Design the front edge trim of a column on a clinic walking trainer, where hands and sleeves brush past. It covers the column's front and the front half of its top, and comes off for access to the cables. Measured from the column's middle and the floor, it lies against two plates with M4 threads, 130 mm ahead and 224 and 1,582 high. The side panels' outer faces are 34 to each side, and their edges end 129.7 ahead and 1,632.7 high, with a 26 mm corner; each has M4 nuts 21 from the middle at heights of 310, 930 and 1,550. On top it meets a matching rear half at the middle, over a joining plate with threads 9 ahead and 22 to each side. The chassis below is 206 high. We need 200 a year.

One strip of 5052 sheet does the whole job: 70 mm wide, 4 thick, with a single bend. The alloy bends without cracking, and the sheet is laser-cut with all its holes before it is bent over a radius punch.

The outside radius is 30, so the inside is 26 and follows the panels' corner with a gap of 0.3 to 0.4 mm. At 70 wide the strip stands 1 mm proud of each panel and hides its edge. It starts 2 mm above the chassis and stops 0.5 mm short of the middle, which leaves a 1 mm seam to the rear half.

All the holes are 5 mm for M4 screws: six to the panels, two to the column's plates and two to the joining plate. They are reached from outside, so the trim comes off without disturbing anything else. The cut edges are broken 0.3 mm before powder coating.

The part in OpenSCAD (millimetres):

```openscad
// Front rim.

$fn = 96;

RAIL_H = 50;
RAIL_Z = 156;
RAIL_TOP = RAIL_Z + RAIL_H;
PLATE_T = 12;
COLUMN_X = 134;
COLUMN_Y = 35;
COLUMN_Z = [208, 1637];
COLUMN_R = 30;
RIM_T = 4;
INSIDE_X = COLUMN_X - RIM_T;
SEAM = 0.5;
PANEL_SCREW_Y = 21;
PANEL_SCREW_Z = [310, 930, 1550];
FOOT_Z = RAIL_TOP + 1.5 * PLATE_T;
HEAD_Z = 1582;
JOINER_SCREWS = [for (y = [-22, 22]) [9, y]];

PANEL_SCREWS = [for (z = PANEL_SCREW_Z, k = [-1, 1]) [k * PANEL_SCREW_Y, z]];
PLATE_SCREWS = [[0, FOOT_Z], [0, HEAD_Z]];

low = COLUMN_Z[0];
top = COLUMN_Z[1];
eps = 0.1;

// A rectangle between two corners, with its upper right corner rounded.
module rounded_corner(start, end, r) {
    hull() {
        polygon([start, [end.x, start.y], [start.x, end.y]]);
        translate(end - [r, r]) circle(r);
    }
}

// The section of bent sheet, in x and z.
module strip() {
    difference() {
        rounded_corner([SEAM, low], [COLUMN_X, top], COLUMN_R);
        rounded_corner([SEAM - eps, low - eps], [INSIDE_X, top - RIM_T], COLUMN_R - RIM_T);
    }
}

module rim() {
    difference() {
        rotate([90, 0, 0])
            linear_extrude(2 * COLUMN_Y, center = true)
                strip();

        for (p = concat(PANEL_SCREWS, PLATE_SCREWS))
            translate([INSIDE_X - eps, p[0], p[1]])
                rotate([0, 90, 0])
                    cylinder(d = 5, h = RIM_T + 2 * eps);

        for (p = JOINER_SCREWS)
            translate([p[0], p[1], top - RIM_T - eps])
                cylinder(d = 5, h = RIM_T + 2 * eps);
    }
}

rim();
```
